When an 8 kg robotic mower reverses into a wall at 0.28 m/s, this part takes the knock, and the drive may go on pushing with 46 N. Heights are in mm from the ground, x aft and y sideways from the machine's middle: the body offers four bosses, piloted for 4.2 mm screws, at z 85.5, x 167.5, y ±20 and x 153.5, y ±92.5, while the shell's tail, with its working gap, runs in plan through x/y 186/0, 181.7/50.5 and 170.3/104.5, then round each wheel's fender by 185.2/146 to 166.5/170. The shell comes down last and its lower edge, at z 98, must be hidden; the part lives in sun and rain, and 5,000 are needed a year.

The knock is short and the push small, so the part should give and spring back: a moulded polypropylene band, up to 4 mm thick, does that without paint. The grade must be UV-stabilised and coloured through, because plain polypropylene turns brittle in the sun. It runs from z 83 to 104 and so covers the shell's edge by 6 mm.

Its inner face follows the given plan, and both ends curl round the fenders, because a skewed mower hits with a corner first. Four tabs, 3 mm thick and 16 mm wide, reach inward onto the bosses. Their 4.7 mm holes clear the screws, which go in from above and end up under the shell. The tabs lie at one level, z 87, and the inner face is drafted both ways from there. The outer face has 0.8° of draft, and the top edge is rounded.

The model, in CadQuery:

```python
"""Rear bumper."""

import math
import cadquery as cq

BUMPER_WALL, BUMPER_DRAFT, BUMPER_CREST, BUMPER_TAB, BUMPER_TAB_WIDTH = 4, 0.8, 3.1, 3, 16
WRAP = [(170.5, 121), (175, 125.3), (180.5, 130.2), (184, 137.5), (185.2, 146), (184, 155), (180.5, 162), (176.2, 166.3), (171.3, 168.8), (166.5, 170)]
END_LEAN = {WRAP[-1][1]: (-0.02, 0.005)}  # by y: how far aft and outward a section runs for each millimetre down
REAR_WRAP = [(x, y, 83, 104.5) for x, y in WRAP]
REAR_BUMPER = [[(x, y, *REAR_WRAP[0][2:]) for x, y in ((186, 0), (185.3, 23), (181.7, 50.5), (177, 70.5), (172.7, 88), (170.3, 104.5))] + REAR_WRAP[:1], REAR_WRAP]  # between the fenders
REAR_SEAM = 87
REAR_TABS = [(167.5, 20, 87), (153.5, 92.5, 87)]
LARGE_HOLE = 4.7


def lean(height, degrees):
    return height * math.tan(math.radians(degrees))


def level(line, y):
    for (y0, z0), (y1, z1) in zip(line, line[1:]):
        if abs(y) <= y1:
            return z0 + (z1 - z0) * (abs(y) - y0) / (y1 - y0)
    return line[-1][1]


def bumper_plan(runs):
    """The runs of both sides, and each row's place and outward way in the plan."""
    flip = lambda run: [(x, -y, z0, z1) for x, y, z0, z1 in run[::-1]]
    runs = [flip(r) for r in runs[:0:-1]] + [flip(runs[0])[:-1] + runs[0]] + runs[1:]
    rows = [runs[0][0]] + [row for run in runs for row in run[1:]]
    plan = [cq.Vector(x, y, 0) for x, y, *_ in rows]
    normals = [cq.Vector((b - a).y, -(b - a).x, 0).normalized() for a, b in zip(plan, plan[1:])]
    return runs, {row: (at, (a + b) * (1 / (1 + a.dot(b)))) for row, at, a, b in zip(rows, plan, normals[:1] + normals, normals + normals[-1:])}


runs, plan = bumper_plan(REAR_BUMPER)
sections = {}
for row, (at, out) in plan.items():
    _, y, z0, z1 = row
    mid, crest, (forward, outward) = REAR_SEAM, z1 - BUMPER_CREST / 2, END_LEAN.get(abs(y), (0, 0))
    down = cq.Vector(forward, outward if y > 0 else -outward, -1)
    low, top = lean(mid - z0, BUMPER_DRAFT), BUMPER_WALL - lean(crest - mid, BUMPER_DRAFT)
    corners = ((BUMPER_WALL - BUMPER_CREST, crest), (0, mid), (low, z0), (BUMPER_WALL + low, z0), (top, crest), ((top + BUMPER_WALL - BUMPER_CREST) / 2, z1 - 0.25))
    p = [at + cq.Vector(0, 0, mid) + out * u + down * (mid - z) for u, z in corners]
    sections[row] = cq.Wire.assembleEdges([*(cq.Edge.makeLine(u, v) for u, v in zip(p[:4], p[1:5])), cq.Edge.makeThreePointArc(p[4], p[5], p[0])])

lofts = [cq.Solid.makeLoft([sections[row] for row in run]) for run in runs]
bumper = cq.Workplane(obj=lofts[0])
for loft in lofts[1:]:
    bumper = bumper.union(cq.Workplane(obj=loft))

face = [(y, x) for x, y, *_ in REAR_BUMPER[0]]
for x, y, z in [(x, s * y, z) for x, y, z in REAR_TABS for s in (-1, 1)]:
    y0, y1 = y - BUMPER_TAB_WIDTH / 2, y + BUMPER_TAB_WIDTH / 2
    root = [(level(face, v) + BUMPER_WALL / 2, v) for v in (y0, y1)]
    tab = (
        cq.Workplane("XY", origin=(0, 0, z - BUMPER_TAB / 2))
        .polyline([*root, (x - 7, y1), (x - 7, y0)])
        .close()
        .moveTo(x, y)
        .circle(LARGE_HOLE / 2)
        .extrude(BUMPER_TAB)
        .edges("|Z and <X")
        .fillet(5)
    )
    bumper = bumper.union(tab)

result = bumper
```
